- Sits on the motor end of a slotted guide tube. It supports the lead screw there, centres the motor's housing and keeps the motor's room dry.
- Datum: the guide tube's end face; x toward the motor.
- Guide tube: 60 mm outside, 51 mm bore for 15 mm, two slots 20 mm wide running out at the end; 4.5 mm holes above and below at x = -7.
- Screw journal: 12 mm. Ball bearing 12 × 28 × 8 at x = 6 to 14, free to shift 0.5 mm as the screw warms.
- Shaft seal 12 × 22 × 5 on the screw's side of the bearing.
- Motor housing: 64 mm outside, its end at x = 14.5, with an O-ring centred at x = 18.
- Motor and screw are rigidly coupled, so their axes must agree.
- A tube passes with its nearest side 48 mm from the axis.
- Wet, 90 °C. 60 a year.

Because the coupling is rigid, the seats for housing, bearing and seal must share one axis. One turned piece of 6061 does that, with all three bored in a single chucking.

From the tube's end the bores step up: 22 mm for the seal, 28 mm for the bearing, 64 mm for the housing. The bearing seat is 8.5 mm long for an 8 mm bearing, which gives the 0.5 mm of float. The housing's bore is 8 mm deep and covers its O-ring.

On the other side a 14 mm spigot enters the guide tube's bore and ties its two slotted halves together. Two radial M4 threads in it take screws through the tube's holes.

The hub is 72 mm in diameter. That leaves a 4 mm wall round the housing and 12 mm to the tube that passes outside.

CAD program (CadQuery, mm):

```python
"""Motor flange. Closes the slots of the guide tube, here called the spine. The outer ring of the end bearing floats in it.

Its z is the brief's x, from the same end face; y is up.
"""

import cadquery as cq

LEAD_IN = 0.5
END_BEARING = (12, 28, 8, 17.1)
SPINE = 60
SPINE_SEAT = 51
SPINE_SPIGOT = SPINE_SEAT - 0.05
FLANGE_THICK = 22
FLANGE_HUB = 72
FLANGE_SPIGOT = 14
FLANGE_BORE = 26
SEAL_OUTSIDE = 22
SEAL_SEAT = 5.5
FLOAT = 0.5
HOUSING = 64


def section(points):
    """Half the section of a turned piece, as (diameter, z)."""
    return cq.Workplane("XZ").polyline([(d / 2, z) for d, z in points]).close()


floor, bearing_seat = SEAL_SEAT + FLOAT + END_BEARING[2], END_BEARING[1]
part = section([(FLANGE_BORE, -FLANGE_SPIGOT), (SPINE_SPIGOT - 2, -FLANGE_SPIGOT), (SPINE_SPIGOT, 1 - FLANGE_SPIGOT), (SPINE_SPIGOT, 0), (FLANGE_HUB - 2, 0),
                (FLANGE_HUB, 1), (FLANGE_HUB, FLANGE_THICK - LEAD_IN), (FLANGE_HUB - 1, FLANGE_THICK), (HOUSING + 2, FLANGE_THICK),
                (HOUSING, FLANGE_THICK - 1), (HOUSING, floor), (bearing_seat + 1, floor), (bearing_seat, floor - LEAD_IN), (bearing_seat, SEAL_SEAT),
                (SEAL_OUTSIDE, SEAL_SEAT), (SEAL_OUTSIDE, LEAD_IN), (SEAL_OUTSIDE + 1, 0), (FLANGE_BORE, 0)]).revolve(360, (0, 0, 0), (0, 1, 0))
part = part.cut(cq.Workplane("XZ", origin=(0, 0, -FLANGE_SPIGOT / 2)).circle(4 / 2).extrude(SPINE / 2, both=True))

result = part
```
